- Swings one finger of a robot gripper. Datum: axle at (0, 0), mid-plane z = 0.
- Worm-wheel sector, fixed to it by a 4 mm axle pin and a 3 mm pin at (−10, 0). Its pocket has a floor at z = −2, is 15 mm round at the axle and 7.1 mm wide toward the second pin.
- Casing: a slot 4.6 mm high, an 11.6 mm round opening at the axle that should keep grease in, and a 9 mm bush flange at z = 3.55.
- Outer link: hinged at (29.5, 0) on a 3 mm pin in a bought 4.5 mm bush. Half-width 3.8 mm, cheeks 4.2 mm apart. It must rest at 101.4° from x and be free to turn 20° clockwise. It carries a 2.5 mm pin, 7 mm from the hinge, at 110.7° when at rest.
- Loads: the link presses counterclockwise with up to 9.3 N m. The arm bends with 6.6 N m beside the axle.
- 4,000 a year.

Everything hangs on the pitch of the holes, so boss, outline and reamed holes are milled in one set-up, from 7075.

The blade is 4 mm thick, which leaves 0.3 mm above and below in the slot. At 7 mm wide it sees 6,600 / (4 × 7² / 6) = 200 MPa beside the axle; the alloy yields near 500. An 11 mm disc fills the casing's opening to within 0.3 mm all round and holds the grease back. On it a 9 mm boss rises to z = 3.5 and runs against the bush.

The link needs two stops. A 3 mm pin pressed in at (22.3, 8.8) meets its flank 10 mm from the hinge and takes 930 N. A 5.1 mm hole, 7 mm out on the link's resting line, surrounds the 2.5 mm pin and catches it after 20°. The outline swells into lobes round both.

CAD program (FreeCAD, mm):

```python
"""Crank."""

import math
import FreeCAD as App
import Part
from FreeCAD import Vector

PRESS = 0.02
CRANK_PIVOT = (23.6, 63.4)
LINK, LINK_LEAN, CRANK, CRANK_ANGLE = 39, 13.5, 29.5, 23
PIVOT = 3
EYE = 3.8
CRANK_HALF = 3.5
BLADE = 4
STOP_ALONG, STOP_LOBE = 10, 3.5  # the stop pin, along the outer link from the knuckle
CURL_ALONG = 7
CURL_HOLE = 5.1
CURL_EYE = 4
BUSH_D = 4.5
AXLE = (4, 14)
AXLE_FLANGE = (9, 0.75)
CRANK_BOSS = 11
CRANK_TAIL = 10
SECTOR_WIDTH = 7
UP = Vector(0, 0, 1)


def polar(r, angle, centre=(0, 0)):
    return centre[0] + r * math.cos(math.radians(angle)), centre[1] + r * math.sin(math.radians(angle))


def bearing_of(a, b):
    return math.degrees(math.atan2(b[1] - a[1], b[0] - a[0]))


def bar(a, b, width):
    """A round-ended bar from a to b, as thick as the blade."""
    a, b = Vector(a[0], a[1], -BLADE / 2), Vector(b[0], b[1], -BLADE / 2)
    along = (b - a).normalize() * (width / 2)
    side = Vector(-along.y, along.x, 0)
    outline = Part.Wire([
        Part.LineSegment(a - side, b - side).toShape(),
        Part.Arc(b - side, b + along, b + side).toShape(),
        Part.LineSegment(b + side, a + side).toShape(),
        Part.Arc(a + side, a - along, a - side).toShape(),
    ])
    return Part.Face(outline).extrude(UP * BLADE)


KNUCKLE = polar(CRANK, CRANK_ANGLE, CRANK_PIVOT)
OUTER_TIP = polar(LINK, 90 - LINK_LEAN, CRANK_PIVOT)
OUTER_ANGLE = bearing_of(KNUCKLE, OUTER_TIP)
STOP = polar(EYE + PIVOT / 2, OUTER_ANGLE - CRANK_ANGLE + 90, polar(STOP_ALONG, OUTER_ANGLE - CRANK_ANGLE, (CRANK, 0)))  # on the crank
CURL_EAR = polar(CURL_ALONG, OUTER_ANGLE - CRANK_ANGLE, (CRANK, 0))  # on the crank
TIGHT = PIVOT - PRESS


def crank_holes():
    holes = [(STOP, TIGHT), ((-CRANK_TAIL, 0), TIGHT), ((CRANK, 0), BUSH_D), (CURL_EAR, CURL_HOLE),
             ((0, 0), AXLE[0] - PRESS)]
    return [Part.makeCylinder(d / 2, SECTOR_WIDTH / 2 + BLADE / 2 + 2, Vector(p[0], p[1], -BLADE / 2 - 1))
            for p, d in holes]


crank = bar((-CRANK_TAIL, 0), (CRANK, 0), 2 * CRANK_HALF)
boss = Part.makeCylinder(CRANK_BOSS / 2, BLADE, Vector(0, 0, -BLADE / 2))
lobes = [bar(STOP, (STOP[0], 0), 2 * STOP_LOBE - 0.4)]
for end in (STOP, (CRANK, 0)):
    lobes.append(bar(end, CURL_EAR, 2 * STOP_LOBE - 0.5))
# the seam of the eye is turned into the blade
ear = Vector(CURL_EAR[0], CURL_EAR[1], -BLADE / 2)
eye = Part.makeCylinder(CURL_EYE, BLADE, ear).rotated(ear, UP, 180)
corners = [Vector(x, y, -BLADE / 2) for x, y in ((STOP[0], 0), (CRANK, 0), CURL_EAR, STOP)]
web = Part.Face(Part.makePolygon(corners + corners[:1])).extrude(UP * BLADE)
crank = crank.multiFuse([boss, *lobes, eye, web]).removeSplitter()

stop_corner = Vector(STOP[0] - STOP_LOBE + 0.2, CRANK_HALF, 0)
upright = [e for e in crank.Edges if abs(e.CenterOfMass.z) < 0.01]
crank = crank.makeFillet(3.2, [e for e in upright
                               if abs(e.CenterOfMass.x) < CRANK_BOSS / 2
                               or e.CenterOfMass.distanceToPoint(stop_corner) < 0.05])

crank = crank.fuse(Part.makeCylinder(AXLE_FLANGE[0] / 2, SECTOR_WIDTH / 2)).removeSplitter()
for hole in crank_holes():
    crank = crank.cut(hole)

result = crank
Part.show(result)
```
